- Gives thread to the screws of a vertical guide rail on the front of a fruit peeler's column. The rail carries the arm that holds the fruit's top.
- Datum: y from the rail's centreline, z up from the buffer's screws.
- The column's front is 2 mm stainless sheet; rail outside, this part inside.
- Rail: eight M6 screws at y = 0, every 60 mm from z = 26 to 446.
- Buffer stop: two M6 screws at y = 32 and 48, z = 0.
- Switchgear is mounted on the same wall from y = 28 outward, above z = 18.
- Load: a person leaning on the arm's handle tilts the rail with up to 40 Nm.
- Dry, but juice may creep along screws.
- 200 a year.

The column's sheet would hold two turns of M6 thread. A 6 mm bar of 304 behind it holds six, and spreads the load over the sheet. If two neighbouring screws take the whole 40 Nm, one is pulled with 40 / 0.06 = 670 N, or about 33 MPa in the screw.

One piece serves rail and buffer, so their screws keep their spacing. A plain rectangle wide enough for both would run into the switchgear. The bar is therefore 30 mm wide and 470 mm long, with a foot 24 mm high that reaches out to y = 58 at the bottom only.

It is laser cut, then drilled and tapped. For welding it is bolted through the column's own screw holes, so threads and holes line up afterwards.

The model, in CadQuery:

```python
"""Rail bar, drawn lying flat: x is the brief's y, y is the brief's z, and z runs through the thickness toward the column's front.

The origin is level with the buffer's screws; rail_z, rail_zs, holder_z and stop_z are heights above the floor.
"""

import cadquery as cq

bar = 6
rail_z = 550
rail_l = 448
rail_pitch = 60
rail_end = 15
rail_zs = [rail_z + rail_l - rail_end - i * rail_pitch for i in range(8)]
block_l = 84
block_flange = (70, 58)
holder_z = rail_z + block_l / 2
stop_y = 40
stop_w = 30
stop_h = 12
stop_pitch = 16
buffer_size = (18, 12, 20)
stop_z = holder_z - block_flange[1] / 2 - buffer_size[2] - stop_h / 2
rail_holes = [(0, z) for z in rail_zs] + [(stop_y + i * stop_pitch / 2, stop_z) for i in (-1, 1)]

foot = cq.Workplane("XY").box(stop_y + stop_w / 2 + 3, 24, bar, centered=(False, True, False))

result = (
    cq.Workplane("XY", origin=(0, -12, 0))
    .box(30, rail_zs[0] - stop_z + 24, bar, centered=(True, False, False))
    .union(foot)
    .faces(">Z")
    .workplane(origin=(0, 0, 0))
    .pushPoints([(y, z - stop_z) for y, z in rail_holes])
    .hole(6)
)
```
